The side brush of a robot vacuum turns on an upright shaft, right where hair and dust are thickest. Stop them from creeping into its oil-filled sintered bearing.

The bush, 8 mm bore and 12 mm outside, sits flush in the end of a fixed boss 15 mm across. Below it the turning brush hub has a flat face 10.8 mm across. The gap between boss and hub is 1.0 mm. The shaft is 7.9 mm across where it leaves the bush.

The hub turns at 150 rpm on a small motor, so drag matters. The owner removes the hub to change the brush, and whatever you put there should stay easy to refit. Each robot has two, 200,000 a year.

A rubber lip would seal better, but it grips the shaft and takes torque from a small motor. Felt touches lightly and catches dust. Fitted dry, though, it would draw oil out of the bush it lies against: about three quarters of its 124 mm³ is pores, room for some 90 mm³, and the bush holds only about 100 mm³ (a fifth of its 503 mm³). So each washer is soaked in the bush's own oil and left to drain before it is fitted. Even at its rim it rubs at only 7.5 mm × 15.7 rad/s = 118 mm/s.

The washer is a plain ring die-cut from 1 mm sheet, so it fills the 1.0 mm gap without being squeezed. The 8.2 mm hole passes the shaft freely. The outside is 15 mm, like the boss: it covers the whole bush and the joint round it, and stands 2.1 mm past the hub's face, where hair would otherwise start to wind in.

Nothing fastens it. The hub holds it in place, and it lifts off when the owner changes the brush. Both faces are alike, so it cannot go in the wrong way.

The part in FreeCAD (millimetres):

```python
"""Felt washer."""

import FreeCAD as App
import Part
from FreeCAD import Vector

BUSH = (8, 12, 8)


def make_felt_washer():
    washer = Part.makeCylinder(15 / 2, 1)
    hole = Part.makeCylinder((BUSH[0] + 0.2) / 2, 1)
    return washer.cut(hole)


result = make_felt_washer()
Part.show(result)
```
